On the knurled 2 mm shaft of a small brushed motor, which stands 11.8 mm out of the motor's face and turns at up to 9,100 rpm, sits the first driver of a toy gearbox. It turns a straight-toothed acetal wheel of module 0.5 and 32 teeth, 2.2 mm wide, once for every 32 turns; the wheel's axis crosses 12.0 mm in front of the motor's face and 11.5 mm to the side, and the wheel must never drive the motor. Torque reaches 2 mN·m and thrust about 2 N, and should a knock bend the shaft, a 4.3 mm round cradle in the case, 15.9 to 17.2 mm from the motor's face, is there to catch the far end; 100,000 a year.

The 32-tooth wheel has a pitch radius of 8 mm, which leaves 3.5 mm for the worm. One start on a 7 mm pitch circle gives a lead angle of 4.1°, so the pair locks once friction exceeds about 0.07.

PA6 runs well on acetal and moulds the thread in one shot, in a cavity split along the axis. The thread is 7.6 mm long and spans the wheel's axis.

The bore is blind and 0.06 mm under the shaft, with about 6.5 mm of grip. The worm is pressed on until the shaft meets the floor, so no gauge is needed to place it. A pocket from the far end leaves a 1.2 mm web and avoids a thick core that would sink.

The far end is a 3.8 mm journal, 0.25 mm clear of the cradle all round, so it touches only after a knock. Its shoulder stops 1 mm short of the cradle. A full-diameter collar at the motor end takes the gate, away from the thread.

The model, in CadQuery:

```python
"""Worm. Along z, with z = 0 opposite the wheel's pin, where a groove faces +x."""

import math
import cadquery as cq

MODULE = 0.5
PRESSURE_ANGLE = 20
THINNING = 0.05  # off each tooth: 0.1 of backlash in a mesh
WORM_PITCH_D = 7  # one start, right hand, 4.1 degrees of lead: it locks itself
WORM_WHEEL_TEETH = 32
MOTOR_X, MOTOR_Y = 33.2, -12  # middle of the can's front face
PIN_1 = (45.2, MOTOR_Y - (WORM_PITCH_D + MODULE * WORM_WHEEL_TEETH) / 2)
DRAFT = 1
CRADLE_X = 49.1
LEAD_IN = 0.3
WORM_PRESS = 0.06
WEB = 1.2
SHAFT_D = 2
SHAFT_OUT = 11.8
WORM_COLLAR, WORM_THREAD, WORM_END = (-7.2, -6), (-5, 2.6), 5.9
WORM_SEAT_END = MOTOR_X + SHAFT_OUT - PIN_1[0]  # the bore is blind: the worm is pressed on until the shaft's end meets its floor
WORM_JOURNAL_D, WORM_RELIEF_D = 3.8, 2.2
WORM_END_GAP = 1  # to the cradle: more than the shaft's tolerance of 0.3 and all end play; the motor's own washers take the thrust
LEAD = math.pi * MODULE


def turned(profile):
    """A solid of revolution about the z axis, from (radius, height) corners."""
    return cq.Workplane("XZ").polyline(profile).close().revolve(360, (0, 0, 0), (0, 1, 0))


def taper(length, angle=DRAFT):
    return abs(length) * math.tan(math.radians(angle))


def pillar(d, start, end, angle=DRAFT):
    """A round boss or core pin, d across at height start and narrowing toward end."""
    return turned([(0, start), (d / 2, start), (d / 2 - taper(end - start, angle), end), (0, end)])


def bore(d, mouth, end, lead=LEAD_IN):
    """A pin hole, d across, with a lead-in at its mouth."""
    step = math.copysign(lead, end - mouth)
    return turned([(0, mouth), (d / 2 + lead, mouth), (d / 2, mouth + step), (d / 2, end), (0, end)])


tip, root = WORM_PITCH_D / 2 + MODULE, WORM_PITCH_D / 2 - 1.25 * MODULE
slope = math.tan(math.radians(PRESSURE_ANGLE))
half = lambda r: LEAD / 4 + THINNING / 2 + (r - WORM_PITCH_D / 2) * slope
path = cq.Wire.makeHelix(LEAD, LEAD, WORM_PITCH_D / 2)
groove = (
    cq.Workplane("XZ")
    .polyline([(root, -half(root)), (tip + 0.1, -half(tip + 0.1)), (tip + 0.1, half(tip + 0.1)), (root, half(root))])
    .close()
    .sweep(path, isFrenet=True)
)
start, end = WORM_THREAD
core, journal, shoulder = root - 0.1, WORM_JOURNAL_D / 2, CRADLE_X - PIN_1[0] - WORM_END_GAP
worm = turned([(0, WORM_COLLAR[1]), (core, WORM_COLLAR[1]), (core, start), (tip - MODULE, start), (tip, start + MODULE), (tip, end - LEAD_IN), (tip - LEAD_IN, end),
               (core, end), (core, shoulder), (journal, shoulder), (journal, WORM_END), (0, WORM_END)]).rotate((0, 0, 0), (0, 0, 1), 45)
for k in range(math.floor(start / LEAD) - 1, math.ceil(end / LEAD) + 1):
    worm = worm.cut(groove.translate((0, 0, k * LEAD)))
worm = (
    worm.union(pillar(2 * tip, *WORM_COLLAR, 0))
    .cut(bore(SHAFT_D - WORM_PRESS, WORM_COLLAR[0], WORM_SEAT_END))
    .cut(pillar(WORM_RELIEF_D, WORM_END, WORM_SEAT_END + WEB))
)

result = worm
```
